Air blown along a rectifier's case would rather go round a finned heat sink than through it. Design the piece on the sink's upstream end that discourages this.

Datum: u up from the circuit board's face, z across it from the case's underside (mm).
- Sink end: fins over u 29.5–69.2, z 61–99; a 6 mm spine at z 80 with tapped M3 holes at u 33 and 61.
- Earthed case at z 1.2 and 127.8; insulated cover at u 76.7, fitted last, from the side.
- The board needs some air too.
- A 4.5 mm cable passes at u 57.9, z 5.7. It is laid in from the cover side with its plugs on.
- A transformer's coil stands 7 mm upstream, around z 98.
- Sink at about 90 °C; flame-retardant.
- 20,000 yearly, no moulding.

A flat sheet across the case is enough, provided it opens where the fins are. Two windows of 39.7 × 14 mm match the fin field either side of the spine. The 10 mm bar between them carries both screws.

Metal would come within half a millimetre of the earthed case and stand over live tracks, so the sheet is flame-retardant polycarbonate. It is 1.5 mm thick and leaves 5.5 mm to the transformer's coil. Its edges stop 0.5 mm short of case and cover.

Towards the board it ends at u 24 below z 73 and at u 12 above. That passage airs the board. It is larger than the windows, so the split of the air has to be measured.

The corner next to the cover is cut away round the cable, so the cable can be laid in sideways with its plugs on. A steel-rule die cuts the whole shape.

The model, in CadQuery:

```python
"""Air baffle. x is u - 34.4, from the case's middle; y is the brief's z; z = 0 is the upstream face."""

import cadquery as cq

WIDTH, HEIGHT = 88, 129
SHEET = 1.2
SIDE = WIDTH / 2
ROOF = HEIGHT - SHEET
CLEAR = {3: 3.4, 4: 4.5}
PCB = 1.6
STANDOFF = 8
BOARD_X = -SIDE + STANDOFF
BOARD_TOP = BOARD_X + PCB
FILM = 0.5
SINK_LIFT, PILLAR = 3, 8
SINK_HEIGHT = SIDE - SHEET - PILLAR - BOARD_TOP - SINK_LIFT
FIN = 1.3
FIN_PITCH = 4.8
FIN_SPAN = 38
FINS = 9
OUTPUT_SINK = (35, 115, 80)  # its two ends along the case, and its spine's z in the brief
BAFFLE, BAFFLE_GAP, BAFFLE_BAR, BAFFLE_NOTCH = 1.5, 0.5, 10, 7
BAFFLE_STEP, BAFFLE_OVER = 73, (24, 12)  # its edge stands so far over the board, below and above the step
BAFFLE_SCREWS = (30, 58)  # over the sink's foot
CLIP_X = 23.5
CLIP_RISE = 4.5

low, high, right = SHEET + BAFFLE_GAP, ROOF - BAFFLE_GAP, SIDE - SHEET - FILM - BAFFLE_GAP
lower, upper = (BOARD_TOP + over for over in BAFFLE_OVER)
foot, fins, window = BOARD_TOP + SINK_LIFT, (FINS - 1) * FIN_PITCH + FIN, (FIN_SPAN - BAFFLE_BAR) / 2

outline = (
    cq.Workplane("XY")
    .polyline([(lower, low), (right, low), (right, high), (upper, high), (upper, BAFFLE_STEP), (lower, BAFFLE_STEP)])
    .close()
    .extrude(BAFFLE)
    .edges("|Z")
    .fillet(3)
)

windows = (
    cq.Workplane("XY", origin=(foot + SINK_HEIGHT - fins / 2, OUTPUT_SINK[2], 0))
    .rarray(1, BAFFLE_BAR + window, 1, 2)
    .rect(fins, window)
    .extrude(BAFFLE)
    .edges("|Z")
    .fillet(2)
)

screws = (
    cq.Workplane("XY")
    .pushPoints([(foot + up, OUTPUT_SINK[2]) for up in BAFFLE_SCREWS])
    .circle(CLEAR[3] / 2)
    .extrude(BAFFLE)
)

# the cable is laid in from the cover's side
notch = (
    cq.Workplane("XY", origin=(CLIP_X - BAFFLE_NOTCH / 2, SHEET + CLIP_RISE + BAFFLE_NOTCH / 2 - HEIGHT, 0))
    .box(WIDTH, HEIGHT, BAFFLE, centered=False)
    .edges("|Z")
    .fillet(BAFFLE_NOTCH / 2)
)

result = outline.cut(windows).cut(screws).cut(notch)
```
